This plate is the face and backbone of a syringe pump module, 45 wide and 127 high. Datum: front face y = 0, centre x = 0, underside z = 0 (mm).

- Instrument panel: M3 screws from the front at x ±17.5, z 10.5 and 80.5.
- Valve: flange 39.7 diameter, axis at z 106, set in from the front. A gearbox 42 square lies behind it from y 11.5.
- Plunger arm: 9.5 wide, passes through the plate and sweeps z 6.7 to 57.5.
- Room for the carriage behind: x ±15, from y 5.5 back, z 16 to 77.5.
- Base plate and upper support (z 77.5 to 85, x ±20.8) bear at y 11.5. Each has a tongue 13.97 wide, reaching forward to y 7.5, and two M3 screws from behind: x ±12.5, z 5; x ±17.5, z 80.5.
- Cover: 1 mm sheet, flush with the flanks; M2.5 screws at y 9, z 4 and 121.
- Mounting holes in the edges, M3, at y 2.5: two in the top at x ±16.5, and two in each flank at z 7.5 and 119.5.
- Load: 145 N between valve and plunger drive. Indoors.
- 1,500 a year.

Everything hangs on this plate, so its seats must agree with one another. It is milled from 6061-T6, from the back, front, top and both flanks, and anodised black.

The panel is 5 thick. Beside the arm's slot, ribs run back to y 15 to stiffen the weakened part; they stop at z 77, just under the upper support. Four lugs rise to y 11.5. The 14 mm gap between each pair takes a support's tongue with 0.03 of play, so the supports centre themselves before their screws are tightened.

The 40 mm bore leaves 0.15 all round the valve's flange, with a 0.3 lead-in. The slot, 11 x 56.5, leaves 0.75 on each side of the arm.

The upper panel holes are threaded right through: panel screws enter from the front and the support's screws from behind. The support's screws reach forward to y 5.5, so panel screws may enter the plate by 5 at most. The flanks are cut back by 1, so the cover lies flush.

CAD program (build123d, mm):

```python
"""Front plate."""

import math
from build123d import *

WIDTH = 45
HEIGHT = 127
SHEET = 1
INNER = WIDTH / 2 - SHEET
VALVE_Z = 106
LEAD_IN, MOUTH = 0.3, 0.25  # chamfers at the valve's bore; at tapped holes
TAP_DRILL = {2: 1.6, 2.5: 2.05, 3: 2.5, 4: 3.3}
DRILL_POINT = 140
MOUNT_TAP, FRAME_TAP, TOP_TAP, SIDE_TAP, COVER_TAP = (3, 6, 7.5), (3, 7, 8.5), (3, 4, 5), (3, 3, 4), (2.5, 5, 6)
COVER_MOUTH = 0.6  # takes what stands out of the cover of a countersunk head
PLATE_T, PLATE_EDGE = 5, 1.2
EAR_Y, RIB_Y, RIB_TOP = 11.5, 15, 77
CHANNEL_X, CHANNEL_R = 19, 3.5
TAB_Z, TAB_R, TAB_ROOT_R = (12.5, 75), 4, 3
LUG_X, LUG_EDGE, LOWER_LUG_TOP = 7, 1.7, 14  # lugs that carry both supports
SLOT_W, SLOT_Z, SLOT_R, SLOT_EDGE = 11, (1.5, 58), 2, 0.2
BORE_D = 40
MOUNT_X, MOUNT_Z = 17.5, (10.5, 80.5)
TOP_HOLE_X, EDGE_HOLE_Y, SIDE_HOLE_Z = 16.5, 2.5, (7.5, 119.5)
COVER_SCREW_Y, COVER_SCREW_Z = 9, (4, 121)
EAR_X, EAR_H = 17.5, 6  # bosses for the upper cover screws
MOTOR_W = 42
BASE_R = 3.2
BASE_SCREW_X, BASE_SCREW_Z = 12.5, 5
SUPPORT_Z = 77.5
DOWN = (Align.CENTER, Align.CENTER, Align.MAX)
SIDES = (-1, 1)


def facing(point, way, x_dir=None):
    """A place at point whose z points along way."""
    return Plane(point, x_dir or ((0, 1, 0) if abs(way[0]) > 0.5 else (1, 0, 0)), way).location


def turned(profile):
    """A solid of revolution about z through (radius, z) points."""
    with BuildPart() as solid:
        with BuildSketch(Plane.XZ):
            Polygon(*profile, align=None)
        revolve(axis=Axis.Z)
    return solid.part


def drill_point(d):
    return d / 2 / math.tan(math.radians(DRILL_POINT / 2))


def drilled(d, depth, mouth=MOUTH):
    """What a drill takes away, from z = 0 down."""
    return turned([(0, 0), (d / 2 + mouth, 0), *([(d / 2, -mouth)] if mouth else []), (d / 2, -depth), (0, -depth - drill_point(d))])


def stepped(d, length, core, depth, mouth):
    """A hole of diameter d, tapped or reamed over length in a drilled hole of diameter core."""
    return turned([(0, 0), (d / 2 + mouth, 0), *([(d / 2, -mouth)] if mouth else []), (d / 2, -length), (core / 2, -length), (core / 2, -depth), (0, -depth - drill_point(core))])


def tapped(m, length, depth, mouth=MOUTH):
    return stepped(m, length, TAP_DRILL[m], depth, mouth)


def rounded_polygon(corners):
    """A sketch through (x, y, radius) corners."""
    with BuildSketch() as outline:
        Polygon(*[c[:2] for c in corners], align=None)
        for x, y, radius in corners:
            if radius:
                fillet(outline.vertices().sort_by_distance((x, y, 0))[0], radius)
    face = outline.sketch.face()
    return Sketch([face if face.normal_at().Z > 0 else -face])


def mirrored(corners):
    """The right half of an outline, completed by its left half."""
    return [*corners, *[(-x, y, r) for x, y, r in reversed(corners)]]


def tab_corners(gap=0.0):
    """The edge along which the front plate's flank meets the cover, in y and z, from the bottom up."""
    low, high = TAB_Z[0] - gap, TAB_Z[1] + gap
    return [(PLATE_T + gap, low, TAB_ROOT_R - gap), (RIB_Y + gap, low, TAB_R + gap), (RIB_Y + gap, high, TAB_R + gap), (PLATE_T + gap, high, TAB_ROOT_R - gap)]


def rebate_outline():
    return rounded_polygon([(PLATE_T, -5, 0), *tab_corners(), (PLATE_T, HEIGHT + 5, 0), (RIB_Y + 8, HEIGHT + 5, 0), (RIB_Y + 8, -5, 0)])


def channel_outline():
    """The room behind the front plate, between its ribs and round its four lugs, in x and z."""
    low, high, flank = COVER_SCREW_Z[1] - EAR_H / 2, COVER_SCREW_Z[1] + EAR_H / 2, CHANNEL_X - EAR_X
    return rounded_polygon(mirrored([
        (LUG_X, -5, 0), (LUG_X, LOWER_LUG_TOP, 1), (CHANNEL_X, LOWER_LUG_TOP, CHANNEL_R), (CHANNEL_X, SUPPORT_Z, CHANNEL_R), (LUG_X, SUPPORT_Z, 1),
        (LUG_X, VALVE_Z - MOTOR_W / 2, 1), (CHANNEL_X, VALVE_Z - MOTOR_W / 2, CHANNEL_R),
        (CHANNEL_X, low - flank, BASE_R), (EAR_X, low, 1), (EAR_X, high, 1), (CHANNEL_X, high + flank, BASE_R), (CHANNEL_X, HEIGHT + 5, 0)]))


def slot_outline():
    with BuildSketch() as slot:
        with Locations((0, sum(SLOT_Z) / 2)):
            RectangleRounded(SLOT_W, SLOT_Z[1] - SLOT_Z[0], SLOT_R)
    return slot.sketch


with BuildPart() as plate:
    Box(WIDTH, RIB_Y, HEIGHT, align=(Align.CENTER, Align.MIN, Align.MIN))
    chamfer(plate.faces().sort_by(Axis.Y)[0].edges(), PLATE_EDGE)
    with BuildSketch(Plane.XZ.offset(-EAR_Y)):  # the ribs reach further back than the lugs and end under the upper support
        add(rounded_polygon(mirrored([(CHANNEL_X, -5, 0), (CHANNEL_X, RIB_TOP, 0), (WIDTH, RIB_TOP, 0), (WIDTH, HEIGHT + 5, 0)])))
    extrude(amount=-RIB_Y, mode=Mode.SUBTRACT)
    with BuildSketch(Plane.XZ.offset(-PLATE_T)):
        add(channel_outline())
    extrude(amount=-RIB_Y, mode=Mode.SUBTRACT)
    with BuildSketch(Plane.XY.offset(-1)):  # lead-in for the supports' tongues
        Polygon((-LUG_X, EAR_Y - LUG_EDGE), (LUG_X, EAR_Y - LUG_EDGE), (LUG_X + LUG_EDGE, EAR_Y), (-LUG_X - LUG_EDGE, EAR_Y), align=None)
    extrude(amount=VALVE_Z, mode=Mode.SUBTRACT)
    with BuildSketch(Plane.YZ.offset(INNER), Plane.YZ.offset(-WIDTH / 2)):  # the cover lies flush in the flanks
        add(rebate_outline())
    extrude(amount=SHEET, mode=Mode.SUBTRACT)
    with BuildSketch(Plane.XZ):
        with Locations((0, VALVE_Z)):
            Circle(BORE_D / 2)
        add(slot_outline())
    extrude(amount=-RIB_Y, mode=Mode.SUBTRACT)
    chamfer(plate.faces().sort_by(Axis.Y)[0].inner_wires().sort_by(Axis.Z)[0].edges(), SLOT_EDGE)
    with Locations(facing((0, 0, VALVE_Z), (0, -1, 0))):  # lead-in for the valve's flange
        Cone(BORE_D / 2, BORE_D / 2 + LEAD_IN, LEAD_IN, align=DOWN, mode=Mode.SUBTRACT)
    for s in SIDES:
        with Locations(facing((s * MOUNT_X, 0, MOUNT_Z[0]), (0, -1, 0))):
            add(tapped(*MOUNT_TAP), mode=Mode.SUBTRACT)
        with Locations(facing((s * MOUNT_X, 0, MOUNT_Z[1]), (0, -1, 0))):  # the upper support's screws enter these from behind
            add(drilled(3, EAR_Y + 1), mode=Mode.SUBTRACT)
        with Locations(facing((s * BASE_SCREW_X, EAR_Y, BASE_SCREW_Z), (0, 1, 0))):
            add(tapped(*FRAME_TAP), mode=Mode.SUBTRACT)
        with Locations((s * TOP_HOLE_X, EDGE_HOLE_Y, HEIGHT)):
            add(tapped(*TOP_TAP), mode=Mode.SUBTRACT)
        with Locations(*[facing((s * WIDTH / 2, EDGE_HOLE_Y, z), (s, 0, 0)) for z in SIDE_HOLE_Z]):
            add(tapped(*SIDE_TAP), mode=Mode.SUBTRACT)
        with Locations(*[facing((s * INNER, COVER_SCREW_Y, z), (s, 0, 0)) for z in COVER_SCREW_Z]):
            add(tapped(*COVER_TAP, COVER_MOUTH), mode=Mode.SUBTRACT)

result = plate.part
```
